Design the last gear of a floor robot's wheel drive. It sits on the wheel's axle and is driven by an acetal pinion of 11 teeth, module 0.75, 20 degrees, profile shift +0.3, at 15 mm centres. The wheel turns at 82 rpm, so the pinion must turn at 216.

The steel axle is 5.95 mm across with two flats 4.4 apart. The seat is 4.5 long and ends at a retaining clip. On the other side a fixed post, 3 mm across and 5.5 from the axis, stands 0.3 from the end of the seat and keeps the gear from creeping off. Beside the gear the gearbox wall narrows to radius 12.1, at the clip's end.

Torque at the axle is 0.12 N m running and 0.4 N m when the wheel climbs or jams. There is light grease and some dust. We use 120,000 a year.

216 over 82 rpm with an 11-tooth pinion means 29 teeth. At module 0.75 that also gives the 15 mm centres, with a shift of -0.3 to match the pinion. The tip radius is 11.4, which leaves 0.7 to the wall.

The pinion is acetal, so I choose nylon: two unlike plastics wear each other less. Moulding gives teeth and flatted bore in one shot.

The face uses the full 4.5 of the seat. At 0.4 N m the tooth carries 0.4 / 0.0109 = 37 N. While one tooth bears it alone, this acts up to 1.1 above the root. With sharp root corners the tooth would be 1.14 thick there: 37 x 1.1 / (4.5 x 1.14² / 6) = 42 MPa. The corners would raise that further, and moist nylon yields at about 45, so such teeth could crack at the peaks. I therefore round the roots to 0.3; the radius ends 10.0 from the axis, and the pinion touches only from 10.4 outward. The weakest section is then 1.2 thick and the lever 0.95, which gives 37 x 0.95 / (4.5 x 1.2² / 6) = 33 MPa. That is acceptable for short peaks; running stress is under a third of it.

The bore is 0.08 under the axle, on the round and across the flats, so the gear presses on without play. A ring-shaped recess, 2.5 deep, leaves web and rim roughly 2 mm thick and the hub 2.1, or 2.8 at the flats, so that they shrink nearly evenly. It lies on the clip's side; the face toward the post stays flat.

The model, in build123d:

```python
"""Axle gear."""

from math import acos, cos, degrees, pi, radians, sin, tan
from build123d import *

DRAFT = 1
PRESS = 0.08
LAST_MODULE = 0.75
LAST_WHEEL_Z = 29
SHIFT, BACKLASH = 0.3, 0.06
ROOT_R = 0.3  # sharp roots could crack when the wheel jams
AXLE_D = 5.95
AXLE_FLAT = 2.2
AXLE_SEAT = 4.5


def polar(radius, angle):
    return radius * cos(radians(angle)), radius * sin(radians(angle))


def shape(points, corner=0, grow=0):
    with BuildSketch() as s:
        with BuildLine():
            Polyline(*points, close=True)
        make_face()
        if corner:
            fillet(s.vertices(), corner)
        if grow:
            offset(amount=grow)
    return s.sketch


def rect(x0, x1, y0, y1, corner=0):
    return shape([(x0, y0), (x1, y0), (x1, y1), (x0, y1)], corner)


def rects(places, length, width, corner=0):
    with BuildSketch() as s:
        with Locations(*[p[:2] for p in places]):
            add(rect(-length / 2, length / 2, -width / 2, width / 2, corner))
    return s.sketch


def discs(places, d):
    with BuildSketch() as s:
        with Locations(*[p[:2] for p in places]):
            Circle(d / 2)
    return s.sketch


def disc(d, x=0, y=0):
    return discs([(x, y)], d)


def joined(*sketches, less=(), within=None, twin=False):
    """Sketches united, less others; twin repeats them on the other side."""
    with BuildSketch() as s:
        for sketch in sketches:
            add(sketch)
        for sketch in less:
            add(sketch, mode=Mode.SUBTRACT)
        if within:
            add(within, mode=Mode.INTERSECT)
        if twin:
            mirror(about=Plane.XZ)
    return s.sketch


def prism(sketch, z0, z1, angle=DRAFT, on=Plane.XY):
    """The sketch has its size at z0 and narrows by the draft angle toward z1."""
    plane = on.offset(z0)
    way = on.z_dir * (1 if z1 > z0 else -1)
    with BuildPart() as p:
        for face in sketch.faces():
            with BuildPart():
                extrude(plane * face, amount=abs(z1 - z0), dir=way)
                if angle:
                    sides = [f for f in faces() if abs(f.normal_at().dot(way)) < 0.01]
                    draft(sides, Plane(plane.origin, z_dir=way), angle)
    return p.part


def pad(sketch, z0, z1, angle=DRAFT, on=Plane.XY):
    add(prism(sketch, z0, z1, angle, on))


def cut(sketch, z0, z1, angle=DRAFT, on=Plane.XY):
    add(prism(sketch, z0, z1, angle, on), mode=Mode.SUBTRACT)


def ring(profile, angle=360):
    with BuildPart() as p:
        revolve(Plane.XZ * shape(profile), Axis.Z, angle)
    return p.part


ORIGIN = [(0, 0)]


def teeth(module, count, shift, corner=0):
    """Involute teeth of 20 degrees; the first points along x. corner: the radius at their roots."""
    pitch, slope = module * count / 2, radians(20)
    base, tip, root = pitch * cos(slope), pitch + module * (1 + shift), pitch - module * (1.25 - shift)
    involute = lambda a: tan(a) - a
    half = lambda r: degrees((pi / 2 + 2 * shift * tan(slope) - BACKLASH / module) / count + involute(slope) - involute(acos(base / max(r, base))))
    foot = max(root, base)
    edges = []
    for k in range(count):
        mid = 360 * k / count
        point = lambda r, side: polar(r, mid + side * half(r))
        for side in (-1, 1):
            edges.append(Edge.make_three_point_arc(point(foot, side), point((foot + tip) / 2, side), point(tip, side)))
            if foot > root:
                edges.append(Edge.make_line(point(root, side), point(foot, side)))
        edges.append(Edge.make_line(point(tip, -1), point(tip, 1)))
        edges.append(Edge.make_line(point(root, 1), polar(root, mid + 360 / count - half(root))))
    with BuildSketch() as s:
        make_face(edges)
        if corner:
            fillet([v for v in s.vertices() if Vector(v.X, v.Y).length < root + 0.01], corner)
    return s.sketch


def flatted(play):
    """The section of an axle's end."""
    return joined(disc(AXLE_D + play), within=rects(ORIGIN, 2 * AXLE_FLAT + play, 2 * AXLE_D))


with BuildPart() as p:
    pad(teeth(LAST_MODULE, LAST_WHEEL_Z, -SHIFT, ROOT_R), 0, AXLE_SEAT, 0)
    add(ring([(5, AXLE_SEAT), (5.1, 2), (7.5, 2), (7.6, AXLE_SEAT)]), mode=Mode.SUBTRACT)
    cut(flatted(-PRESS), 0, AXLE_SEAT, 0)

result = p.part
```
